- Five leads leave a robot servo's plastic case through this part. It protects them from the wall's edge and closes the gap round them.
- The end wall is 2 mm thick. Its notch is 17 mm wide at the open top and 7 mm deep, with sides that lean in by 3 degrees and R1.5 lower corners.
- A second case section, its wall also 2 mm thick, closes the notch with a straight edge, level with its top.
- Leads: two of 2.8 mm, their centres 4.1 mm apart, with three of 1.3 mm stacked between them. The bundle is centred in the notch.
- A cable tie inside the case bears on this part when someone pulls the leads.
- It is first put on the second section's edge, and must stay in place there while the case is being closed. Dry rooms, 1,500 a year.

Rubber suits a part that has to grip both the leads and the wall. NBR is pressed in a mould, with a core on a slide for the leads' opening.

The neck follows the notch but stands 0.8 mm above it, so the upper case section squeezes it by about a tenth of its 7.8 mm height. Its groove is 1.9 mm wide on a 2 mm wall, which holds the grommet in place until the case is closed.

Flanges reach at least 1.5 mm past the notch on both sides of the wall. The inner one is 1.5 mm thick, and the tie pulls against it; the outer one is 2.5 mm. Chamfers of 0.7 mm on their facing edges lead the wall into the groove.

The bundle measures 6.9 x 3.9 mm. The opening is 6.5 x 3.5 mm, so the rubber stretches round the leads.

CAD program (OpenSCAD, mm):

```openscad
// Grommet. Grips the leads and the wall, and is trapped in the seam between the two case sections; y = 0 is the outside of the end wall.

$fn = 96;
eps = 0.01;

wall = 2;
// for the grommet
notch_w = 17;
notch_h = 7;
notch_draft = 3;
grommet_lip = 1.5;
grommet_flange_t = 1.5;
grommet_nose_t = 2.5;
grommet_r = 1.5;
// the upper case section presses the neck down, and the groove grips the wall
grommet_squeeze = 0.8;
grommet_grip = 0.1;
grommet_lead_in = 0.7;
lead_grip = 0.4; // the opening is smaller than the leads
power_wire_d = 2.8;
signal_wire_d = 1.3;
power_wire_x = (power_wire_d + signal_wire_d) / 2; // in the grommet the thin wires stand over each other, between the heavy ones

neck_l = wall - grommet_grip;

// The grommet's notch, about the axis of the leads, or its neck, which stands proud of it.
module notch_outline(proud = 0) {
    lean = notch_h * tan(notch_draft);
    top = notch_h / 2 + proud;
    hull() {
        offset(r = grommet_r) offset(delta = -grommet_r)
            polygon([
                [notch_w / 2, top],
                [-notch_w / 2, top],
                [lean - notch_w / 2, -notch_h / 2],
                [notch_w / 2 - lean, -notch_h / 2]
            ]);
        // the top corners stay sharp
        polygon([[notch_w / 2, top], [-notch_w / 2, top], [0, 0]]);
    }
}

// Round the five leads where they leave the case.
module bundle_outline(spare = 0) {
    r = (power_wire_d + spare) / 2 + lead_grip;
    offset(r = r)
        square([2 * power_wire_x + power_wire_d + spare - 2 * r,
                3 * signal_wire_d + spare - 2 * r], center = true);
}

// A flange on z = 0, with its chamfer at the top.
module flange(t) {
    x = notch_w / 2 + grommet_lip - grommet_r;
    y = (notch_h + grommet_squeeze) / 2 + grommet_lip - grommet_r;
    translate([0, grommet_squeeze / 2, 0])
        hull()
            for (i = [-1, 1], j = [-1, 1])
                translate([i * x, j * y, 0]) {
                    cylinder(r = grommet_r, h = t - grommet_lead_in);
                    translate([0, 0, t - grommet_lead_in])
                        cylinder(r1 = grommet_r, r2 = grommet_r - grommet_lead_in, h = grommet_lead_in);
                }
}

rotate([90, 0, 0])
    difference() {
        union() {
            // the flanges lead the walls into the groove
            translate([0, 0, -grommet_nose_t])
                flange(grommet_nose_t);
            translate([0, 0, neck_l + grommet_flange_t])
                mirror([0, 0, 1])
                    flange(grommet_flange_t);
            translate([0, 0, -eps])
                linear_extrude(neck_l + 2 * eps)
                    notch_outline(grommet_squeeze);
        }
        translate([0, 0, -notch_h])
            linear_extrude(2 * notch_h)
                bundle_outline(-lead_grip);
    }
```
